A small energy chain stands upright on the sheet-metal roof of a moving housing and arches over to the cutting head. Its fixed end needs a holder on that roof.

Datum: the roof's top face, on the chain's centre line. The chain is 96 mm wide. Its first link begins 90 mm above the roof. Below that, an end tongue 46 mm long hangs down along the chain's front face, with two M6 clearance holes 67.5 mm above the roof and 36 mm to each side of the centre line. The leads come up through the roof behind the tongue and must be free to curve into the chain from there.

Chain and leads push with up to 50 N in any direction, about 300 mm above the roof, as the housing accelerates. The roof is 2 mm steel. Sparks are possible. We make 30 a year.

The leads need the space behind the tongue, so the holder stays entirely in front of it: one piece, laser-cut from 5 mm S235 and folded into an upright plate and a foot. The foot runs forward and is welded to the roof all round.

The upright is 90 mm high and so backs the tongue over its whole length, up to the first link. At 108 mm it is 6 mm wider than the chain on each side.

A push of 50 N at 300 mm bends the upright at the fold with 50 x 300 = 15,000 N mm. The section there is 108 x 5² / 6 = 450 mm3, so the stress is 33 MPa, and the plate itself needs no rib.

The weak spot is the 2 mm roof beside the weld, and it sets the size of the foot. Under an upright without a foot, the roof's section is only 108 x 2² / 6 = 72 mm3. Even if the sheet in front and the sheet behind each take half the moment, the stress is 7,500 / 72 = 104 MPa. It reverses with every acceleration, and the edge of a fillet weld bears only about 25 MPa each way without end, so the roof would in time crack along the weld.

The foot is therefore 220 mm wide and lies flat on the roof for 150 mm. The roof is free there, and 276 mm wide. I take it as a round plate of 138 mm radius, and the foot as a stiff disc of the same area, 102 mm in radius. The handbook's factor for a tilting disc of that size is 0.60, so the stress is 0.60 x 15,000 / (138 x 2²) = 16 MPa. That leaves some room for the leads' opening behind the lug, which this sum leaves out. A foot only as wide as the upright has a factor of 1.4 and gives 38 MPa, too much for the weld.

For a push forward or back, the round plate is too kind. It is held up all round, but the roof has the leads' opening behind the lug and another opening 70 mm ahead of the foot. The moment then leaves mostly through the strips of roof beside the foot, which are (276 - 220) / 2 = 28 mm wide. If each takes half, it carries up to 6 x 7,500 / 150² = 2 N per mm at the foot's ends. Held stiffly along both edges, it gets 6 x 2 x 14 / 2² = 42 MPa, too much for the weld. Before the lug is made, the foot must therefore grow to 270 mm wide. The strips are then 3 mm wide, and even if one side takes the whole moment, the stress there is 6 x 4 x 1.5 / 2² = 9 MPa. The model below still has the 220 mm foot.

Two 6.6 mm holes match the tongue. They go right through, so lock nuts can hold against the chain's constant shaking.

The part in FreeCAD (millimetres):

```python
"""Chain lug. The origin is on the roof's top face, in the middle of the plate's rear face, 25 mm in front of the chain's centre line."""

import math

import FreeCAD as App
import Part
from FreeCAD import Vector

BACK = Vector(0, 1, 0)


def both(half, middle=0):
    return middle - half, middle + half


CLEAR = {4: 4.5, 5: 5.5, 6: 6.6, 8: 9, 10: 11, 12: 13.5, 16: 17.5}  # ISO 273 medium
SKIN = 2
SHEET = 3
STRAP = 5
BEND_R = {SKIN: 2, SHEET: 3, STRAP: 6}
BEAM_Z = 980
HOUSING_TOP = 565
CHAIN = {"X": (188, 60, 100), "Y": (140, 60, 70), "Z": (96, 50, 55)}
TONGUE = 45
TONGUE_INSET = 12
LUG_FOOT = (220, 150)  # wide, and long where it lies flat on the roof
Z_CHAIN_START = BEAM_Z + HOUSING_TOP + 90


def block(x, y, z):
    return Part.makeBox(x[1] - x[0], y[1] - y[0], z[1] - z[0], Vector(x[0], y[0], z[0]))


def folded(top, far, t, span):
    """A bent strip. It stands in front of y = 0 up to the top, and lies on z = 0 out to the far end."""
    inner = BEND_R[t]
    outer = inner + t

    def at(y, z):
        return Vector(span[0], y, z)

    def bend_middle(radius):
        reach = radius * math.sqrt(0.5)
        return at(-outer + reach, outer - reach)

    section = Part.Wire([
        Part.LineSegment(at(0, top), at(0, outer)).toShape(),
        Part.Arc(at(0, outer), bend_middle(outer), at(-outer, 0)).toShape(),
        Part.LineSegment(at(-outer, 0), at(far, 0)).toShape(),
        Part.LineSegment(at(far, 0), at(far, t)).toShape(),
        Part.LineSegment(at(far, t), at(-outer, t)).toShape(),
        Part.Arc(at(-outer, t), bend_middle(inner), at(-t, outer)).toShape(),
        Part.LineSegment(at(-t, outer), at(-t, top)).toShape(),
        Part.LineSegment(at(-t, top), at(0, top)).toShape(),
    ])
    return Part.Face(section).extrude(Vector(span[1] - span[0], 0, 0))


near = -(BEND_R[STRAP] + STRAP + 4)  # the foot widens clear of the bend
far = near - LUG_FOOT[1]
top = Z_CHAIN_START - BEAM_Z - HOUSING_TOP

lug = folded(top, far, STRAP, both(CHAIN["Z"][0] / 2 + 6))
foot = block(both(LUG_FOOT[0] / 2), (far, near), (0, STRAP))  # spreads the chain's push over the thin roof
lug = lug.fuse(foot).removeSplitter()

# The two screws of the chain's fixed end
screws = [
    Part.makeCylinder(CLEAR[6] / 2, STRAP + 2, Vector(x, -STRAP - 1, top - TONGUE / 2), BACK)
    for x in both(CHAIN["Z"][0] / 2 - TONGUE_INSET)
]
lug = lug.cut(screws)

result = lug
Part.show(result)
```
